- Holds the leads steady where they leave a drone's arm tube, so that they don't rub on a metal edge.
- Fits a round metal bore of 55 mm, flush with its inner end. Datum: the bore's centre.
- Leads in two upright rows at 15 mm left and right. Each row has power leads of 6.5 mm at 9 mm above and below centre, and a 2.5 mm signal lead between them.
- One more 2.5 mm lead runs through the centre.
- The leads are threaded before their ends are fitted.
- Constant vibration from 25 to 45 Hz, damp air, up to 60 °C.
- Room along the bore: 15 mm.
- 400 a year.

Leads that shake against the edge of an aluminium bore wear through, so they need something soft that keeps them apart from it. A flat rubber disc is enough, and a water jet cuts it from sheet with all its openings. A moulded grommet would need its own tool for 400 a year.

I take EPDM, which stands damp and heat, 6 mm thick. The disc is 54.8 mm in diameter, which leaves 0.1 mm all round for glue in the bore.

Each lead gets its own round hole, 0.5 mm tighter than the lead, so that the rubber grips it: 6 mm for the power leads, 2 mm for the signal leads and the centre lead. The leads have no ends yet when they are threaded, so they can be pulled through, with some talc. That leaves 5 mm of rubber between the holes of a row.

One slot of 7 × 26 mm for each row, and a 4 mm hole for the centre lead, would let the leads pass without force and keep them off the metal, but wouldn't hold them steady: across its opening a power lead would have 0.5 mm of play, a signal lead 4.5 mm and the centre lead 1.5 mm, so they would go on shaking and chafe on the rubber. A steel-rule die could cut such openings in one stroke, but 2 mm holes in 6 mm rubber are too fine for it, hence the water jet.

The part in CadQuery (millimetres):

```python
"""Lead bung. A rubber disc round the leads, in the bore where they leave the arm tube. The bore runs along z, and y is up."""

import cadquery as cq

BOND = 0.1
ARM_PLUG_V = 15
LEAD_BUNG_T = 6
BLOCK_BORE = 55

PLUG_PAIR = [(ARM_PLUG_V, 0), (-ARM_PLUG_V, 0)]
POWER_LEADS = [(x, y) for x, _ in PLUG_PAIR for y in (-9, 9)]
LEAD_BUNG_D, POWER_HOLE, SIGNAL_HOLE = BLOCK_BORE - 2 * BOND, 6, 2  # each hole is 0.5 tighter than its lead

result = (
    cq.Workplane("XY")
    .circle(LEAD_BUNG_D / 2)
    .pushPoints(POWER_LEADS)
    .circle(POWER_HOLE / 2)
    .pushPoints([*PLUG_PAIR, (0, 0)])  # the last is for the centre lead
    .circle(SIGNAL_HOLE / 2)
    .extrude(LEAD_BUNG_T)
)
```
